- Carries one coil of a current transformer, insulates it from the iron core, and keeps a clear tunnel for that core while the coil is cast in epoxy.
- Datum: the middle of the tunnel, which runs lengthwise.
- The core's limb, 19 x 17 mm, is slid in after casting and bonded. The core's sides stand 108 mm apart, one beyond each end.
- 1,000 turns of 0.6 mm enamelled wire are wound on in seven layers, over the middle 100 mm. The wound coil may measure 31.4 x 29.4 mm outside.
- A 1.5 mm flange is glued on at each end of the winding, and resin must cover its outer face.
- Loads: wire tension in winding, then resin pressure in the mould. The winding carries 1 A in service.
- Two sit in each transformer, so 3,000 are needed a year.

A coil former of constant section needs no injection mould. I saw it from pultruded glass-fibre box section, which insulates and is stiff enough to wind on. This bore with a 1 mm wall isn't a stock size, so the section is pultruded to order and needs a die of its own. A year's formers take about 330 m of it, with 3 mm for each saw cut.

The bore is 19.4 x 17.4 mm, so the core's limb slides in with 0.2 mm on each side, a gap that the bonding resin can fill. The wall is 1 mm. That makes the outside 21.4 x 19.4 mm and leaves 5 mm all round for the winding; seven layers of 0.6 mm wire take 4.2 mm of bare copper, and the rest is for enamel and uneven lay. A thicker wall would take that room from the wire. The outer corners are rounded to 1 mm, so the first layer doesn't bend over a sharp edge.

Its length is 107 mm. Winding and flanges take 103 mm, so 2 mm stands out at each end and gives the resin room to cover the flanges. Between the core's sides 0.5 mm stays free at each end.

CAD program (build123d, mm):

```python
"""Former."""

from build123d import *

CORE_T = 19
CORE_LIMB = 17
COIL_L = 107
FORMER_PLAY = 0.4
FORMER_WALL = 1
FORMER = (CORE_T + FORMER_PLAY + 2 * FORMER_WALL, CORE_LIMB + FORMER_PLAY + 2 * FORMER_WALL)


def coil_layer(size, radius, length):
    with BuildPart() as part:
        with BuildSketch(Plane.YZ):
            RectangleRounded(*size, radius)
        extrude(amount=length / 2, both=True)
    return part.part


with BuildPart() as part:
    add(coil_layer(FORMER, FORMER_WALL, COIL_L))
    Box(COIL_L, CORE_T + FORMER_PLAY, CORE_LIMB + FORMER_PLAY, mode=Mode.SUBTRACT)

result = part.part
```
